Turning shaft of a cam lock, between the knob's driver in front of the door and the cam behind it. z = 0 is the door's face, positive outward, on the shaft's axis.

- Barrel bore: 12.9 mm at z = 3.8, narrowing by 1 degree a side to z = −30.2; front edge chamfered 0.5 mm.
- Driver: z = 6.2 to 11.2, with two slots, 3 mm radially by 4.3 mm, centred 6.7 mm out. The halves of the case close blind.
- A screw head and washer, 6.2 mm across, stand behind the driver down to z = 3.
- Stop washer (1.5 mm) and cam (2.5 mm) have 7.15 mm square holes. The washer's front lies at z = −30.4; an M4 screw clamps both and reaches z = −24.3.
- Cam pulled backward with 222 N, 41.5 mm off the axis; torque 5 N m.
- Radius at most 11 mm in front of the barrel.
- 30,000 a year.

Zinc die casting gives collar, dogs and square in one shot. The shank takes the bore's own 1 degree as its draft and runs with 0.1 mm of play a side along its whole length.

A collar, 19.4 mm across and 2 mm thick, bears on the barrel's front and takes the cam's pull. On it stand two dogs of 2.7 × 4 mm. At 5 N m each carries 5000 / (2 × 6.7) = 373 N, a shear of 35 MPa. Their tips are chamfered 0.9 mm all round, so they find the slots unseen.

The front is cored 8 mm wide, which clears the screw head and leaves walls of about 2.4 mm down to z = −22. Beyond that the metal is kept for the M4 thread. The 7 mm square ends 0.3 mm short of the cam's rear face, so the screw clamps cam and washer against the shoulder, not the shaft's end.

The model, in FreeCAD:

```python
"""Spindle."""

import FreeCAD as App
import Part
from FreeCAD import Vector
from math import radians, tan

DRAFT = 1
CORE_DRAFT = 1.5
GAP = 0.15
SQUARE = 7  # drive squares of knob and spindle
DRIVER_Z = 6.2
PLAY = 0.1  # running and slip fits
DOG_R, DOG_T, DOG_W, DOG_H = 6.7, 2.7, 4, 4.5  # the dogs' slots are closed, so the rim is whole for either hand of turning
BARREL_L = 30.2
FLANGE_TOP = 3.8
BORE_D = 12.9
WASHER_T = 1.5
WASHER_Z = -BARREL_L - 2 * PLAY - WASHER_T
COLLAR_D, COLLAR_Z, SPINDLE_CORE, SPINDLE_FLOOR = 19.4, FLANGE_TOP + PLAY, 8, -22
CAM_T = 2.5
CAM_Z = WASHER_Z - CAM_T
SPINDLE_END = CAM_Z + 0.3  # the screw clamps the cam, not the spindle's end


def peg(d, start, end, draft=CORE_DRAFT):
    """A drafted boss or core pin, d across at its root."""
    length = abs(end - start)
    return Part.makeCone(
        d / 2,
        d / 2 - length * tan(radians(draft)),
        length,
        Vector(0, 0, start),
        Vector(0, 0, 1 if end > start else -1),
    )


def rectangle(x, length, width, z):
    """A rectangular wire centred on (x, 0, z)."""
    a, b = length / 2, width / 2
    return Part.makePolygon([
        Vector(x - a, -b, z),
        Vector(x + a, -b, z),
        Vector(x + a, b, z),
        Vector(x - a, b, z),
        Vector(x - a, -b, z),
    ])


def rounded_square(size, radius, z):
    """A square wire with rounded corners, centred on the axis."""
    c = size / 2 - radius
    h = size / 2
    up = Vector(0, 0, 1)
    return Part.Wire([
        Part.makeCircle(radius, Vector(c, c, z), up, 0, 90),
        Part.makeLine(Vector(c, h, z), Vector(-c, h, z)),
        Part.makeCircle(radius, Vector(-c, c, z), up, 90, 180),
        Part.makeLine(Vector(-h, c, z), Vector(-h, -c, z)),
        Part.makeCircle(radius, Vector(-c, -c, z), up, 180, 270),
        Part.makeLine(Vector(-c, -h, z), Vector(c, -h, z)),
        Part.makeCircle(radius, Vector(c, -c, z), up, 270, 360),
        Part.makeLine(Vector(h, -c, z), Vector(h, c, z)),
    ])


top = DRIVER_Z - 2 * GAP
inset = DOG_H * tan(radians(DRAFT))
dogs = []
for x in (DOG_R, -DOG_R):
    dog = Part.makeLoft(
        [
            rectangle(x, DOG_T, DOG_W, top),
            rectangle(x, DOG_T - 2 * inset, DOG_W - 2 * inset, top + DOG_H),
        ],
        True,
        True,
    )
    tip = [e for e in dog.Edges if all(v.Z > top + DOG_H - 0.01 for v in e.Vertexes)]
    dogs.append(dog.makeChamfer(0.9, tip))  # points, which find the driver's slots as the case is shut

inset = (WASHER_Z + WASHER_T - SPINDLE_END) * tan(radians(DRAFT))
square = Part.makeLoft(
    [
        rounded_square(SQUARE, 0.8, WASHER_Z + WASHER_T),
        rounded_square(SQUARE - 2 * inset, 0.8 - inset, SPINDLE_END),
    ],
    True,
    True,
)

shank = peg(BORE_D - 2 * PLAY, COLLAR_Z, WASHER_Z + WASHER_T, DRAFT)
spindle = peg(COLLAR_D, COLLAR_Z, top).multiFuse(dogs + [shank]).removeSplitter()
root = [
    e
    for e in spindle.Edges
    if isinstance(e.Curve, Part.Circle) and abs(e.Curve.Radius - (BORE_D / 2 - PLAY)) < 0.001
]
spindle = spindle.makeFillet(0.5, root)  # the shank's root, under the collar
spindle = spindle.fuse(square)
spindle = spindle.cut(peg(SPINDLE_CORE, top, SPINDLE_FLOOR, 1.2))
spindle = spindle.cut(Part.makeCylinder(4 / 2, -CAM_Z, Vector(0, 0, CAM_Z)))  # M4

result = spindle.removeSplitter()
Part.show(result)
```
